- The cover hides the ribbed foot of a signal tower and sheds water when the machine is hosed down.
- Heights count from the machine's panel.
- Pole: 25 mm across, already fixed in the foot. The cover comes down over it.
- Foot hub: flat end face, 26.3 to 29.2 mm across, at height 20 mm.
- Foot rim: 66 mm across. The foot's top slopes from the hub down to 63 mm across at height 15 mm.
- Catches on the rim: four, 90° apart, each 12° wide. Crests are 67 mm across at height 8.7 mm. Undersides slope at 35° to the axis; gentler ramps lie above.
- Drain slots in the rim start at height 5 mm and must stay open at the bottom.
- Room: 80 mm across.
- It carries none of the tower's load, but must not rattle on a vibrating machine.
- −25 to +50 °C; 20,000 a year.

With no load to carry, this can be a thin shell that presses on without tools. At 20,000 a year it is injection moulded, in PC-ABS.

**Hold.** A bead runs right round the inside, so the cover fits at any angle. It stands in 0.5 mm and passes each catch by 0.4 mm. Its upper flank has the catches' 35° slope and presses against their undersides while the ceiling rests on the hub. A bead that only touched them would leave no spring: if bead and catches come out 0.1 mm further apart in radius, as mouldings may, such a cover can lift by 0.1 / tan 35° = 0.14 mm and rattle. So the bead sits 0.2 mm higher than that. The catches keep the rim sprung out by 0.2 × tan 35° = 0.14 mm, which takes up that play, and 0.26 mm of overlap still holds the cover. Stripping the bead off the mould core stretches the rim by 0.5 / 33.1 = 1.5 per cent, which PC-ABS bears.

**Shape.** The side is 70 mm across with a 1.4 mm wall. From it a cone rises at about 15° to a collar, so water runs off. The collar's 25.2 mm bore leaves 0.1 mm round the pole.

**Lower edge.** It stops 6 mm above the panel, which leaves the lowest 1 mm of the drain slots open.

The part in build123d (millimetres):

```python
"""Foot cover; z = 0 is its lower edge, 6 mm above the machine's panel."""

from math import radians, tan
from build123d import *

POLE_D = 25
GRIP = 16
BOND_LINE = 0.1
HUB_WALL = 3
GASKET_T = 1.5
SILL_T = 2.5
CATCH_R = 33.5
CATCH_Z = 7.2
CATCH_RAMP = tan(radians(35))
SHROUD_R, SHROUD_Z, SHROUD_SIDE, SHROUD_RISE, SHROUD_H, SHROUD_WALL, SHROUD_FILLET = 35, 6, 10, 5.5, 19.5, 1.4, 2
COLLAR_R, BEAD, BEAD_RISE = 13.5, 0.5, 0.2  # the rise makes the catches spring the rim out, so the cover can't rattle
POLE_Z = GASKET_T + SILL_T
HUB_BORE_R = POLE_D / 2 + BOND_LINE
HUB_END_R = HUB_BORE_R + HUB_WALL - 0.5


def turned(*points):
    """Solid of revolution from (r, z) corners; a third number rounds the corner."""
    with BuildPart() as part:
        with BuildSketch(Plane.XZ) as profile:
            Polygon(*[p[:2] for p in points], align=None)
            for r, z, radius in (p for p in points if len(p) == 3):
                fillet(profile.vertices().sort_by_distance((r, z, 0))[0], radius)
        revolve(axis=Axis.Z)
    return part.part


inner, seat = SHROUD_R - SHROUD_WALL, POLE_Z + GRIP - SHROUD_Z
crest, bore_r = GASKET_T + CATCH_Z - SHROUD_Z - (CATCH_R - inner + BEAD) / CATCH_RAMP + BEAD_RISE, POLE_D / 2 + 0.1

result = turned((SHROUD_R, 0), (SHROUD_R - 0.15, SHROUD_SIDE, SHROUD_FILLET), (COLLAR_R + 0.2, SHROUD_SIDE + SHROUD_RISE, 2),
              (COLLAR_R, SHROUD_H), (bore_r, SHROUD_H), (bore_r + 0.06, seat), (HUB_END_R + 0.1, seat),
              (inner - 0.1, SHROUD_SIDE - SHROUD_WALL + 0.4, 0.5),
              (inner, crest + BEAD / CATCH_RAMP), (inner - BEAD, crest), (inner - BEAD, crest - 0.5), (inner, 0))  # snap bead
```
